A robot's elbow hangs in a fork on two short axles, one from each side. You are designing that axle. Take the fork's screw face as zero and measure inward.

- Fork: 55 mm bore from 0 to 27 mm; twelve M6 threads on a 96 mm circle. The face lies in a recess 113 mm across and 6 mm deep, and only screw heads may stand out of it.
- Shaft seal for 55 mm, from 34 to 42 mm. Its lip faces the fork and runs at 36 mm, so that old grease can get out past it.
- Shim 40 × 50 × 1 mm, then a taper roller bearing with a 40 mm bore, from 43 to 62 mm. The shim is changed to set the preload.
- A closed cap lies just beyond the bearing.

Each axle takes up to 6.5 kN across. The bearing must be greased from outside without drawing the axle; the nipple is M6 and 10 mm tall. The axle must come out easily after years in paint mist. Quantity: 800 a year.

Three things share this axle: a bearing seat, a seal face and a way in for grease. Turning from C45 puts both seats and the flange's face in one chucking, so they are true to each other.

The bearing seat is 39.99 mm across, so the inner ring slides and the shim can be changed. The body is 54.95 mm. A taper from 50 mm, 4.5 mm long, leads the seal's lip on without cutting it.

A 28 mm bore from the inner end carries grease to the space behind the bearing. Strength allows it: even with the load at the bearing's far end, 6.5 kN × 20 mm gives 27 MPa in the 40/28 mm section.

The nipple sits in an 18 mm pocket, 11 mm deep, and stays below the surface. The flange is 112 mm across and 6 mm thick, flush with the recess. Two M6 jacking threads push the axle out of its bore.

CAD program (build123d, mm):

```python
"""Elbow axle. The fork's screw face is z = 0 and z points outward, so depths measured inward are negative here."""

import math
from collections import namedtuple
from build123d import *

DRAFT = 1.5  # degrees on sand castings
STOCK = 3  # on cast faces that are machined
LEAD = 0.5  # lead-in chamfer of seats and spigots
PLAY = 0.05
PITCH = {3: 0.5, 4: 0.7, 5: 0.8, 6: 1, 8: 1.25, 10: 1.5, 12: 1.75, 16: 1.5}  # M16 is the fine thread of cable glands
TAP_DRILL = {3: 2.5, 4: 3.3, 5: 4.2, 6: 5, 8: 6.8, 10: 8.5, 12: 10.2, 16: 14.5}
CLEAR = {3: 3.4, 4: 4.5, 5: 5.5, 6: 6.6, 8: 9, 10: 11, 12: 13, 16: 18}
RV_PILOT_DEPTH = 4
J2_Y = 100
ARM_Y = J2_Y + RV_PILOT_DEPTH  # from the robot's middle to the fork's outer faces
AXLE_D, AXLE_BORE, AXLE_FLANGE_D, AXLE_FLANGE, AXLE_PCD, AXLE_SCREWS = 55, 28, 112, 6, 96, 12
ELBOW_BEARING, ELBOW_BEARING_Y = (40, 68, 19), 55  # 32008
SHIM_D = 50
SHIM_T = 1
SEAL_LEAD = 4.5  # a taper from the shim's rim leads the seal's lip onto the axle
NIPPLE_ROOM_D, NIPPLE_SINK, AXLE_FLOOR, JACK_PCD = 18, 11, -13, 72  # a grease nipple lies sunk in each axle, and two screws jack the axle out
WAYS = {"+X": (1, 0, 0), "-X": (-1, 0, 0), "+Y": (0, 1, 0), "-Y": (0, -1, 0), "+Z": (0, 0, 1), "-Z": (0, 0, -1)}
Pad = namedtuple("Pad", "face corners cored", defaults=(0,))  # the stock above the face, within an outline
Seat = namedtuple("Seat", "face d depth cored fit", defaults=(0, True))  # a round recess; a fit has a lead-in
Slot = namedtuple("Slot", "face corners depth")  # a blind slot with a lead-in
Groove = namedtuple("Groove", "face d depth width bore")  # an undercut in a bore, its floor at depth
Holes = namedtuple("Holes", "face spots d depth kind head sink", defaults=("plain", 0, 0))  # plain, blind, reamed, reamed blind, tapped or tapped through


def face(way, x=0, y=0, z=0):
    """A plane through a point that looks along an axis. Its x is the piece's x, or points down if it looks along x."""
    return Plane((x, y, z), x_dir=(0, 0, -1) if "X" in way else (1, 0, 0), z_dir=WAYS[way])


def ring(pcd, count, start=0):
    return [(pcd / 2 * math.cos(a), pcd / 2 * math.sin(a)) for a in (math.radians(start + 360 * k / count) for k in range(count))]


def disc(d):
    return [(0, 0, d / 2)]


def runs(corners, inset=0):
    """An outline lies like a belt round circles (x, y, r), anticlockwise; a negative r is an inside corner. Gives its straight runs."""
    circles, out = [(x, y, r - inset) for x, y, r in corners], []
    for (xa, ya, ra), (xb, yb, rb) in zip(circles, circles[1:] + circles[:1]):
        turn = math.atan2(yb - ya, xb - xa) - math.acos((ra - rb) / math.hypot(xb - xa, yb - ya))
        out.append(((xa + ra * math.cos(turn), ya + ra * math.sin(turn)), (xb + rb * math.cos(turn), yb + rb * math.sin(turn))))
    return out


def outline(corners, inset=0, at=Plane.XY):
    if len(corners) == 1:
        x, y, r = corners[0]
        return at * Wire([Edge.make_circle(r - inset, Plane((x, y, 0)))])
    lines, edges = runs(corners, inset), []
    for (a, b), (c, _) in zip(lines, lines[1:] + lines[:1]):
        edges += [Edge.make_line(a, b), Edge.make_tangent_arc(b, Vector(b) - Vector(a), c)]
    return at * Wire(edges)


def slab(corners, low, high, mid=None, edge=(0, 0), inset=0, draft=DRAFT, at=Plane.XY):
    """An outline drawn from low to high, widest at mid and drafted from there, with its lower and upper rim rounded."""
    if mid is None:
        solid = Solid.extrude(Face(outline(corners, inset, at.offset(low))), at.z_dir * (high - low))
    else:
        solid = Solid.make_loft([outline(corners, inset + abs(h - mid) * math.tan(math.radians(draft)), at.offset(h)) for h in sorted({low, mid, high})], True)
    for radius, end in zip(edge, (0, -1)):
        if radius:
            solid = solid.fillet(radius, solid.edges().group_by(Axis(at.origin, at.z_dir))[end])
    return solid


def spun(profile, at=Plane.XY):
    """A profile of (radius, z) turned about z."""
    return at * Solid.revolve(Face(Wire.make_polygon([(r, 0, z) for r, z in profile])), 360, Axis.Z)


def pilot_depth(holes):
    """A blind thread is drilled three pitches deeper."""
    return holes.depth + 3 * PITCH[holes.d] * (holes.kind == "tapped")


def cutter(cut):
    """The room that one machined feature takes out."""
    if isinstance(cut, Pad):
        return [slab(cut.corners, 0, 2 * STOCK, at=cut.face)]
    if isinstance(cut, Slot):
        mouth = Solid.extrude_taper(Face(outline(cut.corners, -LEAD, cut.face)), cut.face.z_dir * -LEAD, 45)
        return [slab(cut.corners, -cut.depth, -LEAD, at=cut.face).fuse(mouth)]
    r = cut.d / 2
    if isinstance(cut, Groove):
        return [slab(disc(cut.d), -cut.depth, cut.width - cut.depth, at=cut.face)]
    if isinstance(cut, Seat):
        mouth = [(r, -LEAD), (r + LEAD, 0)] if cut.fit else []
        return [spun([(0, -cut.depth), (r, -cut.depth), *mouth, (r + LEAD * cut.fit, STOCK), (0, STOCK)], cut.face)]
    profile = [(0, -cut.depth - 0.3 * cut.d * (cut.kind == "blind"))]
    if cut.kind == "tapped":
        profile = [(0, -pilot_depth(cut)), (TAP_DRILL[cut.d] / 2, -pilot_depth(cut)), (TAP_DRILL[cut.d] / 2, -cut.depth)]
    top = [(r, -cut.sink), (cut.head / 2, -cut.sink), (cut.head / 2, 0.1)] if cut.head else [(r, 0.1)]
    hole = spun([*profile, (r, -cut.depth), *top, (0, 0.1)])
    return [hole.moved(cut.face.location * Pos(x, y)) for x, y in cut.spots]


def machine(cuts):
    """Takes the machined features out of the piece that is being built, one after the other."""
    for cut in cuts.values():
        add(cutter(cut), mode=Mode.SUBTRACT)


def steps(*stages):
    """A turned outline from stages (diameter, from z, to z), with a lead-in on every outside corner."""
    points = []
    for k, (d, z0, z1) in enumerate(stages):
        before, after = (stages[i][0] if 0 <= i < len(stages) else 0 for i in (k - 1, k + 1))
        points += [(d / 2 - LEAD, z0), (d / 2, z0 + LEAD)] if d > before else [(d / 2, z0)]
        points += [(d / 2, z1 - LEAD), (d / 2 - LEAD, z1)] if d > after else [(d / 2, z1)]
    return points


def bores(*stages):
    """The same for a stepped bore."""
    return [(-r, z) for r, z in steps((-1000, 0, 0), *((-d, z0, z1) for d, z0, z1 in stages), (-1000, 0, 0))[2:-2]]


Turned = namedtuple("Turned", "outside inside cuts", defaults=((), {}))  # outlines along z, and what is drilled afterwards
AXLE_SHOULDER = ELBOW_BEARING_Y + SHIM_T + AXLE_FLANGE - ARM_Y
AXLE_END = AXLE_SHOULDER - SHIM_T - ELBOW_BEARING[2]
AXLE_TOP = face("+Z", z=AXLE_FLANGE)
AXLE_STEPS = steps((ELBOW_BEARING[0] - 0.01, AXLE_END, AXLE_SHOULDER), (AXLE_D - PLAY, AXLE_SHOULDER, 0), (AXLE_FLANGE_D, 0, AXLE_FLANGE))  # the cone slides on, so that the shim can be changed
AXLE = Turned([*AXLE_STEPS[:3], (SHIM_D / 2, AXLE_SHOULDER), ((AXLE_D - PLAY) / 2, AXLE_SHOULDER + SEAL_LEAD), *AXLE_STEPS[5:]],
              [*bores((AXLE_BORE, AXLE_END, AXLE_FLOOR))[:2], (AXLE_BORE / 2, AXLE_FLOOR), (0, AXLE_FLOOR), (0, AXLE_FLANGE)],
              {"screws": Holes(AXLE_TOP, ring(AXLE_PCD, AXLE_SCREWS), CLEAR[6], AXLE_FLANGE + 1), "jacking threads": Holes(AXLE_TOP, ring(JACK_PCD, 2), 6, AXLE_FLANGE + 1, "tapped through"),
               "grease nipple": Holes(AXLE_TOP, [(0, 0)], 6, AXLE_FLANGE - AXLE_FLOOR + 1, "tapped through", NIPPLE_ROOM_D, NIPPLE_SINK)})
piece = AXLE

inside = piece.inside or [(0, piece.outside[0][1]), (0, piece.outside[-1][1])]
with BuildPart() as part:
    with BuildSketch(Plane.XZ):
        with BuildLine():
            Polyline(*piece.outside, *inside[::-1], close=True)
        make_face()
    revolve(axis=Axis.Z)
    machine(piece.cuts)

result = part.part
```
